The tool head of a concrete levelling robot is an A-frame, and this is its right leg; with heights and fore-aft distances taken from the head's pivot axis, it must be welded to a 40 mm square aluminium crossbeam centred 22 mm behind and 66 mm below, and hold one end of a 12 mm pin 237 mm above. There the two legs stand 30 mm apart round a rod end that pushes with 0.85 kN fore and aft, shared between them, and an aluminium web ties them between heights of 42 and 114 mm, reaching back 48 mm at its foot and 36 mm at its top. Parts of the lifting arm, 230 mm wide and reaching 95 mm below the pivot, swing between the legs while the head rolls 5° either way about an axis 78 mm above; 200 legs are needed a year.

The leg must be wide apart below and narrow above, so it is one 5 mm strip with two bends: upright, leaning in at 38°, and upright again at the pin. 5052-H32 bends well and welds to the aluminium beam and web.

Its lower inner face stands 132 mm from the centre. At full roll the foot swings in to 116 mm, just outside the arm's 115 mm. At 130 mm it would touch.

The rod end bends the strip edgewise, its stiff direction. The leg is 38 mm wide at the top and 77 mm below, with a sloping rear edge that still covers the web. With 425 N a leg, bending gives about 18 MPa at the upper bend and 21 MPa at the web's top. Where the strip leans, the push also twists it, by up to 425 N × 52 mm × sin 38° = 13.6 N m. That adds a shear of 47 MPa just below the upper bend and 31 MPa at the web's top, so the combined stresses there are about 82 and 57 MPa. The sheet yields at about 160 MPa, but at only about 65 MPa where welding has softened it: the leg holds, with little to spare at the web.

The crossbeam passes through a 40.4 mm square opening, so it can be welded all round. The pin's 12 mm bore is reamed in line with the other leg's after welding.

The model, in FreeCAD:

```python
"""Right leg."""

import math
import FreeCAD as App
import Part
from FreeCAD import Vector

LINK_RISE = 237
LINK_PIN_D = 12
FORK_GAP, FORK_T = 30, 5
CROSSBEAM_AT = (-22, -66)
CROSSBEAM_SQ = 40
LEG_Y, LEG_REAR, LEG_Z = 132, -58, (-96, 35, 185, LINK_RISE + 19)  # at full roll the legs pass outside the lift stops
LEG_TOP_W = 38
CHAMFER = 0.5


def blend(before, corner, after, radius):
    """Start, middle and end of the arc that rounds a corner."""
    a, b = (before - corner).normalize(), (after - corner).normalize()
    half = a.getAngle(b) / 2
    run = radius / math.tan(half)
    return corner + a * run, corner + (a + b).normalize() * (radius / math.sin(half) - radius), corner + b * run


def outline(corners):
    """A closed outline through corners (point, radius)."""
    points = [p for p, r in corners]
    turns = [blend(points[k - 1], p, points[(k + 1) % len(points)], r) if r else (p,) for k, (p, r) in enumerate(corners)]
    edges = []
    for last, turn in zip(turns[-1:] + turns, turns):
        if (turn[0] - last[-1]).Length > 1e-6:
            edges.append(Part.LineSegment(last[-1], turn[0]).toShape())
        if len(turn) == 3:
            edges.append(Part.Arc(*turn).toShape())
    return Part.Face(Part.Wire(edges))


def folded(x, path, t, radius):
    """The section of a bent sheet at x: one face follows the path (y, z), the metal lies to its left."""
    points = [Vector(x, y, z) for y, z in path]
    normals = [Vector(1, 0, 0).cross(b - a).normalize() for a, b in zip(points, points[1:])]
    near, far = [], []
    for p, m, n in zip(points, normals[:1] + normals, normals + normals[-1:]):
        q, turn = p + (m + n) * (t / (1 + m.dot(n))), m.cross(n).x
        bent = abs(turn) > 1e-9
        near.append((p, radius + t * (turn > 0) if bent else 0))
        far.append((q, radius + t * (turn < 0) if bent else 0))
    return outline(near + far[::-1])


def lead_in(part, d):
    """Chamfers the mouths of the bores of one diameter."""
    mouths = [e for e in part.Edges if isinstance(e.Curve, Part.Circle) and e.isClosed() and abs(2 * e.Curve.Radius - d) < 1e-6]
    return part.makeChamfer(CHAMFER, mouths)


LEG_SLOPE = math.atan2(LEG_Y - FORK_GAP / 2, LEG_Z[2] - LEG_Z[1])


def frame_leg():
    """The left leg of the A-frame: upright on the crossbeam, leaning in, upright again for the upper link."""
    t, rear, (foot, knee, neck, top), w = FORK_T, LEG_REAR, LEG_Z, LEG_TOP_W / 2
    inner = FORK_GAP / 2
    up = Vector(0, -math.sin(LEG_SLOPE), math.cos(LEG_SLOPE))
    out = Vector(0, math.cos(LEG_SLOPE), math.sin(LEG_SLOPE))
    run, past = (neck - knee) / math.cos(LEG_SLOPE), 10

    strip = folded(-w, [(inner, LINK_RISE), (inner, neck), (LEG_Y, knee), (LEG_Y, foot)], t, t + 2).extrude(Vector(LEG_TOP_W, 0, 0))

    # round end about the link pin
    left, right = Vector(-w, inner, LINK_RISE), Vector(w, inner, LINK_RISE)
    arc = Part.Arc(right, Vector(0, inner, top), left).toShape()
    end = Part.Face(Part.Wire([arc, Part.LineSegment(left, right).toShape()])).extrude(Vector(0, t, 0))

    bend = Vector(0, LEG_Y, knee)
    start = bend + up * past
    widening = folded(rear, [(start.y, start.z), (LEG_Y, knee), (LEG_Y, foot)], t, t + 2).extrude(Vector(-w - rear, 0, 0))

    corners = [bend + Vector(x, 0, 0) + up * v for x, v in [(rear, past), (-w, past), (-w, run - past)]]
    gusset = Part.Face(Part.makePolygon(corners + corners[:1])).extrude(out * t)

    part = strip.multiFuse([end, widening, gusset]).removeSplitter()

    part = part.cut(Part.makeCylinder(LINK_PIN_D / 2, t + 2, Vector(0, inner - 1, LINK_RISE), Vector(0, 1, 0)))
    part = lead_in(part, LINK_PIN_D)

    sq = CROSSBEAM_SQ + 0.4
    window = Part.makeBox(sq, t + 2, sq, Vector(CROSSBEAM_AT[0] - sq / 2, LEG_Y - 1, CROSSBEAM_AT[1] - sq / 2))
    window = window.makeFillet(3, [e for e in window.Edges if e.BoundBox.YLength > t])
    return part.cut(window)


def make_right_leg():
    return frame_leg().mirror(Vector(0, 0, 0), Vector(0, 1, 0))


result = make_right_leg()
Part.show(result)
```
